Design the pin on which a trombone's thumb lever turns.

The lever's hub is 13.6 mm long with a 3.0 mm bore, and stands between two brass posts. Measured along the axis from the lower post's inner face, the lower post runs from 0 to -6 mm and the upper from 13.8 to 19.8 mm. Both may be drilled and tapped to suit.

- The lever swings 29 degrees, thousands of times a week, and must not wobble.
- A hard thumb press loads the hub's lower end with 200 N sideways, and its upper end with 135 N the other way.
- The pin goes in from above after the posts are lacquered. It must come out for cleaning, and must not stand proud where the hand can catch it.
- Oil, damp and sweat. 1,500 are needed a year.

The pin has to be removable and yet carry its load on plain metal. I turn it from 303 stainless, which cuts well and resists rust.

The shank is 2.96 mm in diameter and 21.1 mm long. It reaches 1.8 mm into the lower post before stepping down to an M2.5 threaded tip 4 mm long. Both posts therefore bear on the shank, and the thread only pulls the shoulder tight. If the shank stopped at the post's face, the thread would take the 200 N sideways. In shear the shank sees 200 / 6.9 mm2 = 29 MPa.

There is no head. The top lies 0.5 mm below the upper post's outer face, and a 1.5 mm hexagon socket drives it. A relief 0.9 mm long behind the thread lets the shoulder seat fully.

CAD program (FreeCAD, mm):

```python
"""Lever axle. Here z = 0 is the shoulder, 1.8 mm below the lower post's inner face."""

import math
import FreeCAD as App
import Part
from FreeCAD import Vector

AXLE = 3
AXLE_THREAD = 2.5
AXLE_TIP = 4
AXLE_L = 21.1

pitch, key = 0.45, 1.5
core, relief, floor = round(AXLE_THREAD - 1.3 * pitch, 1), 0.9, AXLE_L - 1.5 * key - 0.5
shank = AXLE - 0.04

# Headless: a plain shank above z = 0, whose shoulder is drawn tight by the threaded tip
axle = Part.makeCone(core / 2, AXLE_THREAD / 2, 0.3, Vector(0, 0, -AXLE_TIP)).multiFuse([
    Part.makeCylinder(AXLE_THREAD / 2, AXLE_TIP - 0.3 - relief, Vector(0, 0, 0.3 - AXLE_TIP)),
    Part.makeCylinder(core / 2, relief, Vector(0, 0, -relief)),
    Part.makeCylinder(shank / 2, AXLE_L),
])

# A pilot hole for the key's socket
axle = axle.cut(Part.makeCylinder(key / 2, AXLE_L - floor, Vector(0, 0, floor)))

# A hexagon socket, not a fine slot
radius = (key + 2 * 0.02) / math.cos(math.pi / 6) / 2
corners = [
    Vector(radius * math.cos(i * math.pi / 3), radius * math.sin(i * math.pi / 3), AXLE_L)
    for i in range(6)
]
socket = Part.Face(Part.makePolygon(corners + corners[:1])).extrude(Vector(0, 0, -1.3 * key))
result = axle.cut(socket).removeSplitter()
Part.show(result)
```
